Links of a robot arm meet face to face, each with a lip round its end. A clamp made of two pieces pulls the lips together; this is one piece.

- Lips: 89.4 mm diameter, each 2.7 mm thick at the edge, backs sloping 15°, thicker toward a neck of 82.4 mm. Zero is where the faces meet.
- Pull between the faces: at least 25 kN.
- The clamp must go on from the side, over links already in place, and come off with one hand tool.
- Room: 115 mm diameter; shoulders at −5.6 and +7 mm along the axis.
- A rubber ring is then rolled over the outside, so nothing may stick out.
- Five clamps of this size in each robot: 30,000 pieces a year.

I make both pieces alike, drilled at one end and tapped M5 at the other. Two of them face each other with two screws, and one forging die serves all 30,000.

At 4 N m a screw pulls about 4 kN. On 15° flanks, with friction, that becomes 2π × 4 / (2 × tan 23.5°) = 29 kN between the faces. The groove stays 0.6 mm clear of lip edge and neck, so only the flanks bear. A 1.4 mm gap between the ends leaves travel for tightening.

7075 suits the threads, which are 12.3 mm long and get reopened. The ring is 113.6 mm across and 10.6 mm wide, and both screws are sunk in pockets.

The ends are faced, drilled and tapped first. Then two halves are screwed together with a 1.4 mm spacer between each pair of ends and turned as a pair, so the groove comes out round with the gap open. Turned without spacers, the ends would meet on the lips before the screws could pull.

The model, in CadQuery:

```python
"""Large clamp half."""

import math
import cadquery as cq

CLEAR = {2: 2.2, 3: 3.4, 4: 4.5, 5: 5.5, 6: 6.6, 8: 8.5}
BREAK = 0.3
WIDE_SEAM = dict(neck=41.2, lip=44.7, screw=51.5, clamp=56.8)
LIP_T = 2.7
LIP_ANGLE = 15
CLAMP_W, CLAMP_GAP, CLAMP_SEAT, CLAMP_NUT, CLAMP_POCKET, CLAMP_PLAY = 10.6, 1.4, 5, 13, 8.8, 0.6


def tan(degrees):
    return math.tan(math.radians(degrees))


def lip_height(seam, r):
    return LIP_T + (seam["lip"] - r) * tan(LIP_ANGLE)


def clamp_profile(seam):
    bore, root, half = seam["neck"] + CLAMP_PLAY, seam["lip"] + CLAMP_PLAY, CLAMP_W / 2
    flank = [(bore, lip_height(seam, bore)), (root, lip_height(seam, root))]
    return [(bore, -half), (seam["clamp"], -half), (seam["clamp"], half), (bore, half), *flank, *[(r, -z) for r, z in flank[::-1]]]


seam = WIDE_SEAM
screw, clamp = seam["screw"], seam["clamp"]

piece = (
    cq.Workplane("XZ")
    .polyline(clamp_profile(seam))
    .close()
    .revolve(180, (0, 0, 0), (0, 1, 0))
    .faces("<Z or >Z")
    .edges("%CIRCLE")
    .chamfer(BREAK)
    .cut(cq.Workplane("XY").box(3 * clamp, CLAMP_GAP, 2 * CLAMP_W))
)

for side, floor, hole in ((1, CLAMP_SEAT, CLEAR[5]), (-1, CLAMP_NUT, 5)):
    pocket = (
        cq.Workplane("ZX", origin=(side * clamp, floor, 0))
        .slot2D(2 * (clamp - screw) + CLAMP_POCKET, CLAMP_POCKET, 90)
        .extrude(clamp)
    )
    bolt = cq.Workplane("ZX", origin=(side * screw, 0, 0)).circle(hole / 2).extrude(floor)
    piece = piece.cut(pocket).cut(bolt)

result = piece
```
